In a layer gripper's jaw, a pneumatic cylinder pulls at the middle of a horizontal member between two steel box uprights whose inner faces are 460 mm apart. The pull is up to 1,680 N, thousands of times a week, and enters through a steel pad 90 mm long and 40 high on the member's inboard face. On top, 21 mm from the middle, stands a 30 x 16 mm post, its 30 mm side in line with the pull. The jaw is a painted weldment and its weight comes off the payload. It takes one per jaw, which makes 1,600 a year.

Standard box tube, sawn square to 460 mm, fits between the uprights and needs no other work. I take S235, which welds to the steel around it without any care.

The section is 40 × 50 mm with 2 mm walls, the 40 lying along the pull. Taken as simply supported, the bar sees 1,680 × 460 / 4 = 193 N m. Its modulus that way is about 4,200 mm³, so the stress is about 46 MPa, low enough for a welded part that is loaded at every grip.

The two outside sizes follow from what is welded on. With corners of 4 mm radius, the 50 mm face has 42 mm of flat for the 40 mm pad, and the 40 mm top has 32 for the 30 mm post. Solid bar of the same size would weigh nearly six times as much and gain nothing here.

CAD program (CadQuery, mm):

```python
"""Jaw cross bar, drawn standing on one end: Z runs along its length from that end, X lies in line with the pull, and Y is vertical in the jaw."""

import cadquery as cq

HANGER = (100, 60, 2)
HANGER_SPREAD = 260
CROSS_BAR = (40, 50, 2)

JAW_SPAN = 2 * HANGER_SPREAD - HANGER[1]
length = JAW_SPAN

w, h, wall = CROSS_BAR
bore = (
    cq.Workplane("XY")
    .rect(w - 2 * wall, h - 2 * wall)
    .extrude(length)
    .edges("|Z")
    .fillet(wall)
)
piece = (
    cq.Workplane("XY")
    .rect(w, h)
    .extrude(length)
    .edges("|Z")
    .fillet(2 * wall)
    .cut(bore)
)

result = piece
```
